The lower end of a gauge's camera lens needs a mount for its front glass, an achromat 20 mm across and 4.5 mm thick that needs 18 mm clear. Taking the lens barrel's lower face as datum, the barrel has an M24 x 0.75 inside thread 7.3 mm deep; an iris unit 20 mm across, with a 14 mm opening, waits 7 mm up and must be clamped by this part; the glass seats against a stop 35 mm below the datum and is held from below by a threaded ring, M22 x 0.5 and 2.5 mm thick. A loose adjusting ring of 28 mm bore turns on the barrel and must not fall off. The part may reach 60 mm below the datum and 20 mm from the axis, above splashing water; make 20 a year.

Glass, iris and barrel must share an axis, so this is a turned part: aluminium, worked from both ends and anodised black inside and out.

The upper end screws into the barrel and stops on the iris, not on the barrel. A gap of 0.1 mm remains at the barrel's face, so the iris is always the part that gets clamped. Just below that face the tube flares to 32 mm, which is wider than the adjusting ring's 28 mm bore and keeps the ring on.

The body is 26 mm across, 2 mm of wall outside the M22 thread. The glass sits in a 20.1 mm seat against a shoulder with an 18 mm bore. A relief groove before the seat lets the retaining ring run on past the glass and so always press on it. The tube continues 16 mm below the shoulder. Glass and ring take about 6 mm of that, and the other 10 mm shield the lens from splashes and fingers.

CAD program (CadQuery, mm):

```python
"""Front tube. Its origin is the middle of its lower end, 51 mm below the barrel's lower face, and z points up to the barrel.
LENS_TIP and BARREL_Z are the heights of that end and that face in the gauge."""

import math
import cadquery as cq

BREAK = 0.5  # edge chamfers and lead-ins
LENS_TIP = 88
BARREL_Z = 139
FRONT_TUBE_D = 26
FRONT_FLARE_D = 32
GLASS_SEAT_D = 20.1
GLASS_SEAT_L = 2.3
GLASS_CLEAR_D = 18
CELL_RELIEF = (0.3, 1.3)  # over the thread's diameter, and width; with it each retaining ring can run 1 mm past its glass
TUBE_THREAD = (24, 0.75)
CELL_THREAD = (22, 0.5)
FRONT_SHOULDER = 16
IRIS_Z = 7
FLARE_GAP = 0.1  # the front tube stops on the iris, and so clamps it


def half_section(outside, inside=None):
    """Outside and bore of a round piece, both as (diameter, z) from the lower end up."""
    inside = inside or [(0, outside[0][1]), (0, outside[-1][1])]
    return [(d / 2, z) for d, z in outside + inside[::-1]]


def run_out(thread):
    """The relief groove at the end of an inside thread, as (diameter, from, to)."""
    (d, pitch), z0, z1 = thread
    return d + CELL_RELIEF[0], *sorted((z1, z1 + math.copysign(CELL_RELIEF[1], z1 - z0)))


def relieve(body, thread):
    """Takes that groove out of a round piece."""
    d, z0, z1 = run_out(thread)
    return body.cut(cq.Workplane("XY", origin=(0, 0, z0)).circle(d / 2).extrude(z1 - z0))


FRONT_L, FRONT_END = BARREL_Z - FLARE_GAP - LENS_TIP, BARREL_Z + IRIS_Z - LENS_TIP
FRONT_OUTSIDE = [(FRONT_TUBE_D - 1, 0), (FRONT_TUBE_D, BREAK), (FRONT_TUBE_D, FRONT_L - 4), (FRONT_FLARE_D, FRONT_L - 1), (FRONT_FLARE_D, FRONT_L),
                 (TUBE_THREAD[0], FRONT_L), (TUBE_THREAD[0], FRONT_END - BREAK), (TUBE_THREAD[0] - 1, FRONT_END)]
FRONT_RELIEF = (TUBE_THREAD[0] - 1.2, FRONT_L, FRONT_L + 1.5)
FRONT_CELL = (CELL_THREAD, 0, FRONT_SHOULDER - GLASS_SEAT_L - CELL_RELIEF[1])
FRONT_INSIDE = [(CELL_THREAD[0], 0), (CELL_THREAD[0], FRONT_SHOULDER - GLASS_SEAT_L), (GLASS_SEAT_D, FRONT_SHOULDER - GLASS_SEAT_L),
                (GLASS_SEAT_D, FRONT_SHOULDER), (GLASS_CLEAR_D, FRONT_SHOULDER), (GLASS_CLEAR_D, FRONT_END)]

tube = (
    cq.Workplane("XZ")
    .polyline(half_section(FRONT_OUTSIDE, FRONT_INSIDE))
    .close()
    .revolve(360, (0, 0, 0), (0, 1, 0))
)
tube = relieve(tube, FRONT_CELL)
tube = tube.cut(
    cq.Workplane("XY", origin=(0, 0, FRONT_RELIEF[1]))
    .circle(FRONT_RELIEF[0])
    .circle(FRONT_RELIEF[0] / 2)
    .extrude(FRONT_RELIEF[2] - FRONT_RELIEF[1])
)

result = tube
```
